This housing of an engine-driven, flexible-impeller sea water pump must hold 1.8 bar and move 14 cm³ a turn; 2,000 are needed yearly. From the engine's mounting face it seats an oil seal (28.58 mm outside) at 3 to 9.35, a water seal (25.4) at 20 to 26.35, a water-fed sleeve (22.3) at 27.6 to 53 and a six-vane rubber impeller (50.8 free, 22.5 wide) against a flat cover at 78 (four M4 screws on a 64.6 circle, 52 × 1.5 O-ring). It centres in a 34.93 recess, with 1/4 in bolts at (31.8, 10.3), (17.3, −31.8), (−10.3, 24.8), (−24.8, −17.3) and (−24.5, 28) from the axis, up and left facing the engine; two 3/8-18 NPT ports point up at 62, 44.5 apart, ending 41.4 above the axis, a 1/8-27 NPT drain points down, and leakage between the seals must drip out.

Salt water and 2,000 a year point to phosphor bronze, sand cast with one core, then turned and milled. The mould parts along the shaft with the ports in the pull, so the bosses carry 1.5° of draft.

The seats step down from the engine end, 28.58, 25.4, 22.22 and then a 17.5 mm throat, so they can be bored in one chucking and stay in line. A groove beside the water seal takes a retaining ring. A 24 × 6 mm slot opens the room between the seals downward.

The chamber is 49 mm across and 22.2 deep, with a 4.5 mm cam: π × 4.5 × 44.5 × 22.2 = 14.0 cm³. The cam's 70° exceeds the 60° vane pitch, so one vane always seals it. Each port window is two 5 mm slots with a bar between, which carries the vane tips. Two grooves 0.8 mm deep in the floor lead water under the hub to the sleeve.

The model, in CadQuery:

```python
"""Body. z runs along the shaft from the engine's mounting face to the cover. On the engine +x, where the ports point, is up, and +y is left facing the engine."""

import cadquery as cq
from math import acos, cos, degrees, radians, sin, tan

flange_t = 8
flange_corners = [(21.5, -40.5, 7), (42, 14, 7), (-14.5, 35.5, 40), (-31.5, 36, 5.5), (-25.5, -0.5, 20), (-33, -20, 6.5)]  # x, y, radius
bolt_d, bolt_sink = 7.1, 8.2  # clear 1/4 inch bolts
bolt_square, bolt_centre, bolt_turn, fifth_bolt = 44.5, (3.5, -3.5), -19, (-24.5, 28)
pilot_d, pilot_h, pilot_chamfer = 34.9, 2, 0.4  # h7, for a 1 3/8 inch recess in the engine
parting, draft, stock = 2, 1.5, 1.5  # the mould parts square to the ports, along the top of the side ribs
housing_d, housing_end, housing_taper = 38, 27, 6
relief_d, relief_w = 36, 4  # turned behind the flange
neck_d, neck_blend, rib_reach, rib_blend, rib_sweep = 31, 4, 20.5, 3, 2
head_d, head_front, head_crown, head_round = 60, 50.5, 2, 2
port_pitch, port_z, port_face = 44.5, 62, 41.4
boss_d, boss_round, boss_blend = 29, 3, 5
web_t, web_top, web_flank, web_round = 8, 33, 7, 2
rim_t, rim_blend = 4, 3
lug_front, lug_r, lug_flank, lug_nose = 64, 5.7, 20, 5
drain_z, drain_boss_d, drain_face, drain_blend = 60, 17, 38.5, 2
cover_z = 78
chamber_depth = 22.2
chamber_d, cam_lift, cam_half_angle, ramp_blend = 49, 4.5, 35, 15
groove_d, groove_w, groove_depth = 52.6, 2.2, 1.2  # stretches a 52 x 1.5 O-ring by 1 percent, so that it stays in
oil_bore, oil_seal_z, seal_w, lead_in, lead_l = 28.58, 3, 6.35, 0.3, 0.8  # for a 5/8 x 1 1/8 x 1/4 inch lip seal
water_bore, water_seal_z, water_lead_l = 25.4, 20, 1.5  # for a 5/8 x 1 x 1/4 inch lip seal, which passes the outer bores untouched
room_d, weep_z, weep_w, weep_l = 27, 13.5, 6, 24  # the room between the seals drains through a slot, with the ports up or to a side
clip_groove_d, clip_groove_w, seal_slack = 28.7, 1.5, 0.6  # for a 1 1/16 inch internal retaining ring
bearing_bore = 22.22
bearing_end = 53
throat_d = 17.5
flush_r, flush_depth, flush_reach = 3, 0.8, 15.5  # two grooves in the floor lead water under the hub to sleeve and seal
passage_d, passage_end = 12, 18
window_corners = [(14, 10), (18.5, 16.5), (23, 16.5), (23, 27), (12, 27), (0, 22)]  # it flares into the chamber, so that its ends are blunt
window_w, window_blend, window_round, bar_w, bar_t, bar_round = 13, 2.5, 2, 3, 2.5, 1  # a land on each side and a bar in the middle carry the vanes
floor_z, chamber_z = cover_z - chamber_depth, cover_z - chamber_depth / 2
oil_seat_z, water_seat_z, clip_z = oil_seal_z + seal_w, water_seal_z + seal_w, water_seal_z - seal_slack
pipe_taper = 1 / 16
port_thread = 17.05
port_drill = 14.7
port_sink = 18.5
port_thread_l, port_drill_l = 13, 16
drain_thread = 10.24
drain_drill = 8.6
drain_sink = 10.8
drain_hole = 4
drain_thread_l, drain_drill_l = 8.5, 10.2
screw_d = 4
screw_drill = 3.3
screw_circle = 64.6
screw_thread_l, screw_drill_l = 9.2, 10.4
cover_tip = 39
cover_waist = 30.5
cover_round = 5
vanes = 6
bore_steps = [(oil_bore + 2 * lead_in, -pilot_h), (oil_bore, lead_l - pilot_h), (oil_bore, oil_seat_z), (room_d, oil_seat_z), (room_d, clip_z),
              (water_bore, clip_z + water_lead_l), (water_bore, water_seat_z), (bearing_bore + 2 * lead_in, water_seat_z),
              (bearing_bore, water_seat_z + lead_l), (bearing_bore, bearing_end), (throat_d, bearing_end)]  # diameter, z


def turned(x, y, angle):
    """The point (x, y), turned about the origin."""
    c, s = cos(radians(angle)), sin(radians(angle))
    return x * c - y * s, x * s + y * c


bolt_grid = [turned(x * bolt_square / 2, y * bolt_square / 2, bolt_turn) for x in (-1, 1) for y in (-1, 1)]
bolts = [(bolt_centre[0] + x, bolt_centre[1] + y) for x, y in bolt_grid] + [fifth_bolt]
screws = [turned(screw_circle / 2, 0, angle) for angle in range(0, 360, 90)]
ports = [cq.Plane(origin=(port_face, side * port_pitch / 2, port_z), xDir=(0, -side, 0), normal=(1, 0, 0)) for side in (1, -1)]
drain = cq.Plane(origin=(-drain_face, 0, drain_z), xDir=(0, 0, -1), normal=(-1, 0, 0))
flush_ways = [turned(-1, 0, side * 180 / vanes) for side in (1, -1)]  # a vane always stands between them, and its step in pressure drives the water
slope = tan(radians(draft))


def rounded(workplane, corners):
    """A closed polygon with rounded corners, each given as x, y, radius."""
    arcs = []
    for k, (x, y, radius) in enumerate(corners):
        corner = cq.Vector(x, y)
        before, after = ((cq.Vector(*corners[j % len(corners)][:2]) - corner).normalized() for j in (k - 1, k + 1))
        half = before.getAngle(after) / 2
        run = radius / tan(half)
        middle = corner + (before + after).normalized() * (radius / sin(half) - radius)
        arcs.append((radius, corner + before * run, middle, corner + after * run))
    last = arcs[-1][3]
    drawing = workplane.moveTo(last.x, last.y)
    for radius, start, middle, end in arcs:
        drawing = drawing.lineTo(start.x, start.y)
        if radius:
            drawing = drawing.threePointArc((middle.x, middle.y), (end.x, end.y))
    return drawing.close()


def cover_outline():
    """Four bowed edges, with a corner at each screw."""
    outline = cq.Workplane().moveTo(cover_tip, 0)
    for turn in range(0, 360, 90):
        outline = outline.threePointArc(turned(cover_waist, 0, turn + 45), turned(cover_tip, 0, turn + 90))
    return outline.close()


def chamber_outline():
    """A circle with the cam between the ports: a smaller arc and two straight ramps."""
    wall, cam = chamber_d / 2, chamber_d / 2 - cam_lift
    top = turned(cam, 0, cam_half_angle)
    foot = turned(wall, 0, cam_half_angle + degrees(acos(cam / wall)))
    return (
        cq.Workplane(origin=(0, 0, floor_z))
        .moveTo(*top)
        .threePointArc((cam, 0), (top[0], -top[1]))
        .lineTo(foot[0], -foot[1])
        .threePointArc((-wall, 0), foot)
        .close()
    )


def pipe_thread(face, d, depth):
    """The cone of an NPT thread that is d across at a face."""
    cone = cq.Solid.makeCone((d - depth * pipe_taper) / 2, d / 2, depth, cq.Vector(0, 0, -depth))
    return cq.Workplane(obj=cone.moved(cq.Location(face)))


def seams(body, feature):
    """Join a feature to the body and select the new edges, where the two meet."""
    old = cq.Compound.makeCompound(body.edges().vals() + feature.edges().vals())

    def is_new(edge):
        return any(cq.Vertex.makeVertex(*point.toTuple()).distance(old) > 1e-3 for point in edge.positions([0.3, 0.6]))

    return body.union(feature).edges().filter(is_new)


def make_casting():
    """Neck, head and bosses as cast, solid, with stock on the port, drain and cover faces."""
    head_r, back = head_d / 2, cover_z + 2 * stock

    # a port boss, widest at the parting
    length = port_face - parting + boss_round
    cone = cq.Solid.makeCone(boss_d / 2 + length * slope, boss_d / 2 - stock * slope, length + stock, cq.Vector(0, 0, -length))
    boss = cq.Workplane(obj=cone).edges("<Z").fillet(boss_round)
    bosses = cq.Workplane().newObject([boss.val().moved(cq.Location(port)) for port in ports])

    # the seat of the cover
    root, face = head_r - rim_blend, cover_z - rim_t
    rim = (
        rounded(cq.Workplane("XZ"), [(root, face - 3 * rim_blend, 0), (head_r + 1, face - 1, rim_blend), (cover_tip, face, 0),
                                     (cover_tip, back, 0), (root, back, 0)])
        .revolve(360, (0, 0, 0), (0, 1, 0))
        .intersect(cover_outline().extrude(back).edges("|Z").fillet(cover_round))
    )

    # metal round a cover screw
    tip, root = (turned(x, lug_r, -lug_flank) for x in (0, -2 * lug_r))
    lug = (
        cq.Workplane(origin=(screw_circle / 2, 0, lug_front))
        .moveTo(*root)
        .lineTo(*tip)
        .threePointArc((lug_r, 0), (tip[0], -tip[1]))
        .lineTo(root[0], -root[1])
        .close()
        .extrude(back - lug_front)
        .faces("<Z")
        .edges("not <X")
        .fillet(lug_nose)
    )

    # head
    casting = rounded(cq.Workplane("XZ"), [(0, head_front - head_crown, 0), (head_r, head_front, head_round),
                                           (head_r, back + boss_blend, 0), (0, back + boss_blend, 0)])
    casting = casting.revolve(360, (0, 0, 0), (0, 1, 0))
    casting = seams(casting, bosses).fillet(boss_blend)

    # seal housing and neck
    waist = housing_end + housing_taper
    neck = rounded(cq.Workplane("XZ"), [(0, flange_t, 0), (housing_d / 2, flange_t, 0), (housing_d / 2, housing_end, neck_blend),
                                        (neck_d / 2, waist, neck_blend), (neck_d / 2, floor_z, 0), (0, floor_z, 0)])
    casting = seams(casting, neck.revolve(360, (0, 0, 0), (0, 1, 0))).fillet(neck_blend)

    # web between the bosses
    crest = web_t / 2 - (web_top - chamber_d / 2) * tan(radians(web_flank))
    web = rounded(cq.Workplane("XZ", origin=(0, port_pitch / 2, 0)),
                  [(chamber_d / 2, port_z - web_t / 2, 0), (web_top, port_z - crest, web_round),
                   (web_top, port_z + crest, web_round), (chamber_d / 2, port_z + web_t / 2, 0)])
    casting = seams(casting, web.extrude(port_pitch)).fillet(web_round)

    # drain boss
    length = drain_face - chamber_d / 2
    cone = cq.Solid.makeCone(drain_boss_d / 2 + length * slope, drain_boss_d / 2, length, cq.Vector(0, 0, stock - length))
    casting = seams(casting, cq.Workplane(obj=cone.moved(cq.Location(drain)))).fillet(drain_blend)

    casting = casting.intersect(cq.Workplane().box(4 * head_d, 4 * head_d, back, centered=(True, True, False)))
    casting = casting.union(rim)
    for k in range(len(screws)):
        casting = casting.union(lug.rotate((0, 0, 0), (0, 0, 1), k * 360 / len(screws)))

    # side ribs, rooted just inside the neck
    reach = rib_reach - 2 * parting * tan(radians(2 * draft))
    ribs = (
        cq.Workplane(origin=(0, 0, flange_t))
        .polyline([(parting, -rib_reach), (parting, rib_reach), (-parting, reach), (-parting, -reach)])
        .close()
        .extrude(floor_z - flange_t)
        .union(cq.Workplane(origin=(0, 0, flange_t)).circle(neck_d / 2 - 0.2).extrude(floor_z - flange_t))
        .edges("|Z")
        .edges(cq.selectors.BoxSelector((-2 * parting, -neck_d / 2, 0), (2 * parting, neck_d / 2, floor_z)))
        .fillet(rib_blend)
    )
    crests = seams(casting, ribs).filter(lambda edge: abs(edge.positionAt(0.5).y) > rib_reach - 0.25 and edge.positionAt(0.5).z > waist)
    return crests.fillet(rib_sweep)  # the ribs sweep up into the head


def make_passages():
    """The cored way from each port to its window in the chamber wall."""
    bar = (
        cq.Workplane(origin=(0, 0, chamber_z - bar_w / 2))
        .circle(chamber_d / 2 + bar_t)
        .extrude(bar_w)
        .edges("%CIRCLE")
        .fillet(bar_round)
    )
    passage = (
        rounded(cq.Workplane(origin=(0, 0, chamber_z - window_w / 2)), [(x, y, window_blend) for x, y in window_corners])
        .extrude(window_w)
        .faces("|Z")
        .edges()
        .fillet(window_round)
        .union(cq.Workplane(ports[0]).circle(passage_d / 2).extrude(passage_end - port_face))
        .cut(bar)
    )
    return passage.mirror("XZ", union=True)


# the port, drain and cover faces are cut to size
body = make_casting().intersect(
    cq.Workplane(origin=(-drain_face, 0, 0)).box(drain_face + port_face, 4 * head_d, cover_z, centered=(False, True, False))
)

# relief behind the flange
body = body.cut(cq.Workplane(origin=(0, 0, flange_t)).circle(housing_d).circle(relief_d / 2).extrude(relief_w))

body = body.union(rounded(cq.Workplane(), flange_corners).extrude(flange_t))
body = body.union(cq.Workplane().circle(pilot_d / 2).extrude(-pilot_h).edges("<Z").chamfer(pilot_chamfer))
for x, y in bolts:
    underside = cq.Plane(origin=(x, y, 0), xDir=(1, 0, 0), normal=(0, 0, -1))
    body = body.copyWorkplane(cq.Workplane(underside)).cskHole(bolt_d, bolt_sink, 90, flange_t)

# the bores step down, each with a shoulder
body = body.cut(
    cq.Workplane("XZ")
    .polyline([(0, -pilot_h), *[(d / 2, z) for d, z in bore_steps], (throat_d / 2, floor_z), (0, floor_z)])
    .close()
    .revolve(360, (0, 0, 0), (0, 1, 0))
)

# retaining ring groove
body = body.cut(cq.Workplane(origin=(0, 0, clip_z)).circle(clip_groove_d / 2).extrude(-clip_groove_w))

body = body.cut(chamber_outline().extrude(chamber_depth).edges("|Z").edges("<X").fillet(ramp_blend))

# water grooves
for way in flush_ways:
    start = cq.Plane(origin=(0, 0, floor_z + flush_r - flush_depth), xDir=(0, 0, 1), normal=(*way, 0))
    body = body.cut(cq.Workplane(start).circle(flush_r).extrude(flush_reach))
    body = body.cut(cq.Workplane(start).workplane(offset=flush_reach).sphere(flush_r))

# O-ring groove
body = body.cut(cq.Workplane(origin=(0, 0, cover_z)).circle(groove_d / 2 + groove_w).circle(groove_d / 2).extrude(-groove_depth))

body = body.cut(make_passages())

body = (
    body.copyWorkplane(cq.Workplane(origin=(0, 0, cover_z)))
    .pushPoints(screws)
    .hole(screw_d, screw_thread_l)
    .pushPoints(screws)
    .hole(screw_drill, screw_drill_l)
)

for port in ports:
    body = body.copyWorkplane(cq.Workplane(port)).cskHole(port_drill, port_sink, 90, port_drill_l)
    body = body.cut(pipe_thread(port, port_thread, port_thread_l))

body = body.copyWorkplane(cq.Workplane(drain)).cskHole(drain_drill, drain_sink, 90, drain_drill_l)
body = body.cut(pipe_thread(drain, drain_thread, drain_thread_l))
body = body.copyWorkplane(cq.Workplane(drain)).hole(drain_hole, drain_face / 2)

# weep slot
body = body.cut(cq.Workplane("YZ", origin=(0, 0, weep_z)).slot2D(weep_l, weep_w).extrude(-housing_d))

result = body
```
